We're framing a portrait display on a reception robot, and this part is the edge that visitors see and bump, along both sides and the bottom. Measure down the display's face from the fold where a second screen housing begins.

The display's cover glass is 387 mm wide, from 77 to 721 mm below the fold, with lower corners of 7.5 mm radius. I want an even 1.5 mm gap round it. The display is 17 mm deep; behind it lies an aluminium back plate, 4 mm thick and 390 mm wide, that carries everything and must be joined to your part for good. The upper housing is 396 mm wide and 20 mm deep, with corners of 12 mm radius and an underside that starts at the fold, square to its own face. It leans back 17 degrees more, and the two should meet without a step.

The robot's arms leave 399 mm of width. Nothing may hang lower than 730 mm, as a sensor looks out beneath. A trolley may hit a lower corner with 250 N, square to the face. 150 a year.

An edge on three sides with two rounded corners is a U, and one bent bar avoids joints at the corners that get hit. I use 20 × 3 mm flat bar in 6063-T6, which bends and welds well, bent the easy way over its 3 mm thickness.

The outside is 396 mm wide and the inside 390 mm, which gives the 1.5 mm gap. The corners are 9 mm inside, concentric with the glass, and 12 mm outside. The bottom edge lies at 725.5 mm, above the limit.

The bar's 20 mm depth covers the 17 mm display and overlaps the back plate by 3 mm. The plate stands 1 mm out behind, which leaves a corner for the weld that passes a knock on into the plate.

Both legs stop 3 mm below the fold. At its back, the upper housing's underside dips 20 × sin 17° = 5.8 mm below the fold. Over the legs, though, its rounded corners lie at least 4 mm higher, so there it reaches only 2 mm below the fold, and square-cut ends clear it by 1 mm.

The part in CadQuery (millimetres):

```python
"""Display rim."""

import math
import cadquery as cq

DISPLAY_LEAN = 12
SCREEN_LEAN = 29
CONSOLE_W = 396
RIM_T = 3
RIM_DEPTH = 20
RIM_R = 12
DISPLAY_H = 647
DISPLAY_V = -399
DISPLAY_FOOT = DISPLAY_V - DISPLAY_H / 2
MITRE = math.tan(math.radians((SCREEN_LEAN - DISPLAY_LEAN) / 2))
RIM_END = -RIM_DEPTH * MITRE
RIM_H = RIM_END - DISPLAY_FOOT + RIM_T

opening = (
    cq.Workplane("XY", origin=(0, DISPLAY_FOOT, -RIM_DEPTH))
    .box(CONSOLE_W - 2 * RIM_T, RIM_H, RIM_DEPTH, centered=(True, False, False))
    .edges("|Z and <Y")
    .fillet(RIM_R - RIM_T)
)

rim = (
    cq.Workplane("XY", origin=(0, DISPLAY_FOOT - RIM_T, -RIM_DEPTH))
    .box(CONSOLE_W, RIM_H, RIM_DEPTH, centered=(True, False, False))
    .edges("|Z and <Y")
    .fillet(RIM_R)
    .cut(opening)
)

result = rim
```
